This plate carries the wafer chuck's drive along the bed. Heights are from the rail seats, x and y from the plate's middle; x is the travel, 65 mm each way.

- Below, at height 30: four rail blocks, 44 mm wide, 110 mm apart in x and 130 in y, each with four M5 threads 6 mm deep on 36 x 32 mm. One side's blocks need a reference edge. The ball nut's holder has M8 threads at x -80, y ±25; the sensor dog has M4 threads at x ±9, y -94.
- On top: the gear case, with M6 screws at x ±55, y ±62 and two 6 mm pins at x 0, y ±62.
- Ends: bellows 242 mm wide and 70 high, from height -20 to 50, with M4 screws at y 0, ±55 and ±110, height 43.5.
- Sides: 1.5 mm splash sheets and, over them, the 1.5 mm sides of the drive's cover, with M4 screws through both at x ±60, height 40.

The wheel pushes the wafer with 50 N at height 280. At a hard stop 4200 N run from the ball screw (y 0, height -5) through the nut's holder to a buffer (y 33, height -23). Water mist gets in. 40 a year.

Chuck and drive stand on this plate, so flatness and stiffness matter more than strength. The cut, held by the screw 285 mm below it, loads a pair of blocks with only 50 x 285 / 110 = 130 N. The bellows' top leaves 20 mm above the blocks, and in that height steel is about three times as stiff as aluminium. C45 plate is milled, ground, and nickel-plated against the mist.

The plate is 200 x 238 x 20 mm. It covers the blocks lengthwise, and with a splash sheet on each side it is 241 mm wide, just within the bellows. The cover's sides bring it to 244 mm, 1 mm beyond the bellows on each side, where it runs free.

The screws for blocks, holder and dog are sunk, which leaves the top flat for the gear case. Under the M5 heads 14.5 mm remain, so a 20 mm screw enters the blocks by 5.5 of their 6 mm. Under the M8 heads 11 mm remain.

At a hard stop the buffer, 33 mm beside the ball screw, twists the nut's holder with 4200 x 33 = 139 N m. Its two M8 screws, 50 mm apart, must hold that by friction, with 2.8 kN each, which at a friction of 0.15 takes 18.5 kN of clamp. Stainless screws would give about 12 kN, and the holder would slip. So these two are of class 10.9, zinc-flake coated against the mist, and tightened to 36 N m, which gives about 25 kN.

A ledge 3 mm high and 10 mm wide runs underneath, 87 mm from the middle. The blocks on that side are pushed against it, which sets the plate parallel to the travel. The gear case gets four tapped M6 holes and two reamed 6 mm holes, so it returns to its place after service. Ends and sides have M4 threads 9 mm deep.

The model, in CadQuery:

```python
"""X carriage."""

import cadquery as cq

SIDES = (-1, 1)
CLEAR = {4: 4.5, 5: 5.5, 8: 9}  # clearance holes
COUNTERBORE = {4: (8, 4.5), 5: (10, 5.5), 8: (15, 9)}
PITCH = {4: 0.7}
RUN_OUT = 3  # pitches of core hole under a blind thread
CARRIAGE_L, CARRIAGE_W, CARRIAGE_T = 200, 238, 20
RAIL_SPAN = 130
BLOCK_SPAN = 110
BLOCK_W = 44
BLOCK_H = 30
BLOCK_HOLES = (36, 32)
CARRIAGE_TOP = BLOCK_H + CARRIAGE_T
NUT_FACE = -65
HOLDER_T = 30
HOLDER_HOLES = 50
DATUM_H, DATUM_W = 3, 10  # the ledge that one side's blocks are set against
DATUM_Y = (RAIL_SPAN + BLOCK_W) / 2
SENSOR_Y = -94
DOG_HOLES = 18
BELLOWS_SCREWS = [(55 * k, 43.5) for k in range(-2, 3)]
EDGE_SCREWS = 120
CASE_SCREWS, CASE_DOWEL = (BLOCK_SPAN, 124), (6, 20)


def span(size, middle=0):
    return middle - size / 2, middle + size / 2


def corners(dx, dy, x=0, y=0):
    return [(x + i * dx / 2, y + j * dy / 2) for i in SIDES for j in SIDES]


def tap(m, depth, places, way):
    """Blind threads, each with its core hole running on."""
    core = round(m - PITCH[m], 1)
    threads = places.circle(m / 2).extrude(way * depth)
    return threads.union(places.circle(core / 2).extrude(way * (depth + RUN_OUT * PITCH[m])))


BLOCK_SCREWS = [p for x, y in corners(BLOCK_SPAN, RAIL_SPAN) for p in corners(*BLOCK_HOLES, x, y)]
HOLDER_SCREWS = [(NUT_FACE - HOLDER_T / 2, y) for y in span(HOLDER_HOLES)]  # class 10.9, zinc-flake coated: their clamp holds the nut's holder at a hard stop
DOG_SCREWS = [(x, SENSOR_Y) for x in span(DOG_HOLES)]
CARRIAGE_BORES = ((5, BLOCK_SCREWS), (8, HOLDER_SCREWS), (4, DOG_SCREWS))
CASE_DOWELS = [(0, y) for y in span(CASE_SCREWS[1])]

plate = (
    cq.Workplane("XY", origin=(0, 0, BLOCK_H))
    .rect(CARRIAGE_L, CARRIAGE_W)
    .extrude(CARRIAGE_T)
)
datum = (
    cq.Workplane("XY", origin=(0, DATUM_Y + DATUM_W / 2, BLOCK_H - DATUM_H))
    .rect(CARRIAGE_L, DATUM_W)
    .extrude(DATUM_H)
)
plate = plate.union(datum)

for m, points in CARRIAGE_BORES:
    plate = (
        plate.faces(">Z")
        .workplane(origin=(0, 0, CARRIAGE_TOP))
        .pushPoints(points)
        .cboreHole(CLEAR[m], *COUNTERBORE[m])
    )

for s in SIDES:
    edge = cq.Workplane("XZ", origin=(0, s * CARRIAGE_W / 2, BLOCK_H + CARRIAGE_T / 2))
    plate = plate.cut(tap(4, 9, edge.pushPoints([(x, 0) for x in span(EDGE_SCREWS)]), s))
    end = cq.Workplane("YZ", origin=(s * CARRIAGE_L / 2, 0, 0))
    plate = plate.cut(tap(4, 9, end.pushPoints(BELLOWS_SCREWS), -s))

plate = (
    plate.faces(">Z")
    .workplane(origin=(0, 0, CARRIAGE_TOP))
    .pushPoints(corners(*CASE_SCREWS))
    .hole(6)
    .faces(">Z")
    .workplane(origin=(0, 0, CARRIAGE_TOP))
    .pushPoints(CASE_DOWELS)
    .hole(CASE_DOWEL[0])
)

result = plate
```
